This part carries gas from a pressure regulator to the outlet tube and feeds a gauge. The datum is where the flow axis crosses the gauge's axis, at 90 degrees.

- **Regulator:** 1/2 NPT female port, its face 47 mm upstream, with a 26 mm countersunk mouth. The male thread's tip sits 15 mm inside, give or take half a turn to face the gauge forward.
- **Gauge:** 1/4 NPT male, its tip 3.2 mm from the flow axis when tightened 9.3 mm deep. 
- **Outlet:** twin-ferrule end for 12.7 mm tube, 3/4-20 nut, mouth 35 mm downstream.
- **Behind:** a mounting plate, 26.5 mm from the flow axis.

It sees nitrogen, argon, helium or oxygen at up to 13 bar and -30 to +74 °C, and passes 8 m³/h at 5 bar. Keep it free of oil and grease, and outward helium leakage below 1e-8 mbar l/s. Quantity: 1,500 a year.

Three threaded joints on one small body, tight to helium and clean for oxygen: I make it in one piece, without further joints. It is turned from 25 mm square 316L bar. A casting could leave pores that leak.

The bar's own flats remain over 26 mm in the middle. One puts the gauge port's face 12.5 mm from the axis, as the gauge needs, and opposite flats take a spanner. The corners swing at 17.7 mm radius, clear of the plate.

The 14.5 mm deep port opens straight into the 8 mm through bore. At 5 bar, 8 m³/h is 370 cm³/s, or 7.4 m/s through 50 mm², which hardly throttles it.

The 2.1 mm wall at the relief behind the tube thread sees 1.3 MPa x 6.45 / 2.1 = 4 MPa, against 380 MPa yield. The 19.5 mm of 1/2 NPT thread leaves over 4 mm outside the port for the extra half turn.

The taped threads still need a helium test.

The model, in FreeCAD:

```python
"""Gauge tee."""

import math

import FreeCAD as App
import Part
from FreeCAD import Vector

GAUGE_X = 79.5
NPT_HALF, NPT_QUARTER = (21.3, 1.814), (13.7, 1.411)  # 1/2 and 1/4 NPT; nipples and ports are cut 1 in 16 and drawn plain
NPT_HAND_TIGHT = {NPT_HALF: 8.13, NPT_QUARTER: 5.79}
WRENCH_TURNS = 2.5  # past hand-tight, as drawn; half a turn more or less faces the gauge forward and stands its dial upright
TUBE_THREAD = (19.05, 1.27)  # 3/4-20 UNEF
EDGE = 0.5
SOCKET_D, SOCKET_DEPTH, CONE_D, CONE_ANGLE, TUBE_END_L, TUBE_RELIEF = 12.9, 12.7, 15.2, 20, 12, 3
PIPE_D, PIPE_THREAD_L, PIPE_RELIEF, PIPE_CHAMFER = 22, 19.5, 4, 1.8
TEE_W, TEE_L, TEE_BOSS_L = 25, 26, 10
GAUGE_PORT_DEPTH = 14.5
FLOW_D = 8
BODY_D = 65
PORT_MOUTH_D = 26
PORT_CHAMFER = (PORT_MOUTH_D - NPT_HALF[0]) / 2  # the port's gauge plane lies at its foot


def root(thread):
    return round(thread[0] - 1.5 * thread[1], 1)


def made_up(thread):
    """How far the tip of a tightened pipe thread lies past its port's gauge plane."""
    return round(NPT_HAND_TIGHT[thread] + WRENCH_TURNS * thread[1], 1)


def revolved(*points):
    """A round feature about Z, from (diameter, height) points, closed along the axis."""
    points = [(0, points[0][1]), *points, (0, points[-1][1])]
    corners = [Vector(d / 2, 0, z) for d, z in dict.fromkeys(points)]
    section = Part.Face(Part.makePolygon(corners + corners[:1]))
    return section.revolve(Vector(0, 0, 0), Vector(0, 0, 1), 360)


def boss(d, z0, z1, low=0, high=0):
    """A round step, chamfered at its low and high end."""
    return revolved((d - 2 * low, z0), (d, z0 + low), (d, z1 - high), (d - 2 * high, z1))


def tube_end(body, z):
    """Male end of a twin-ferrule fitting for 12.7 mm tube, standing on z."""
    mouth, cone_l = z + TUBE_END_L, (CONE_D - SOCKET_D) / 2 / math.tan(math.radians(CONE_ANGLE))
    relief = boss(root(TUBE_THREAD), z, z + TUBE_RELIEF)
    thread = boss(TUBE_THREAD[0], z + TUBE_RELIEF, mouth, 0.6, 0.9)
    socket = revolved((CONE_D, mouth), (SOCKET_D, mouth - cone_l), (SOCKET_D, mouth - SOCKET_DEPTH))
    return body.multiFuse([relief, thread]).cut(socket)


def pipe_end(shoulder, tip):
    """A plain nipple from the shoulder, ending in a male 1/2 NPT thread."""
    way, d, relief_d = (1 if tip > shoulder else -1), NPT_HALF[0], root(NPT_HALF)
    back = [(d - 2 * PIPE_CHAMFER, 0), (d, PIPE_CHAMFER), (d, PIPE_THREAD_L - 0.8), (d - 1.6, PIPE_THREAD_L), (relief_d, PIPE_THREAD_L)]
    back += [(relief_d, PIPE_THREAD_L + PIPE_RELIEF - 0.8), (PIPE_D - 1.6, PIPE_THREAD_L + PIPE_RELIEF - 0.8), (PIPE_D, PIPE_THREAD_L + PIPE_RELIEF)]
    return revolved(*[(dia, tip - way * s) for dia, s in back], (PIPE_D, shoulder))


PIPE_TIP_X = BODY_D / 2 - PORT_CHAMFER - made_up(NPT_HALF)
TEE_TIP = PIPE_TIP_X - GAUGE_X
BOSS_TOP = TEE_L / 2 + TEE_BOSS_L

tee = Part.makeBox(TEE_W, TEE_W, TEE_L, Vector(-TEE_W / 2, -TEE_W / 2, -TEE_L / 2))
tee = tee.multiFuse([
    pipe_end(-TEE_L / 2, TEE_TIP),
    boss(PIPE_D, TEE_L / 2, BOSS_TOP, high=EDGE),
])
tee = tube_end(tee, BOSS_TOP)
tee = tee.cut(Part.makeCylinder(FLOW_D / 2, BOSS_TOP - TEE_TIP + 1, Vector(0, 0, TEE_TIP - 1)))
gauge_port = Part.makeCylinder(NPT_QUARTER[0] / 2, GAUGE_PORT_DEPTH, Vector(-TEE_W / 2, 0, 0), Vector(1, 0, 0))  # gauge port, 1/4 NPT
tee = tee.cut(gauge_port)

result = tee.removeSplitter()
Part.show(result)
```
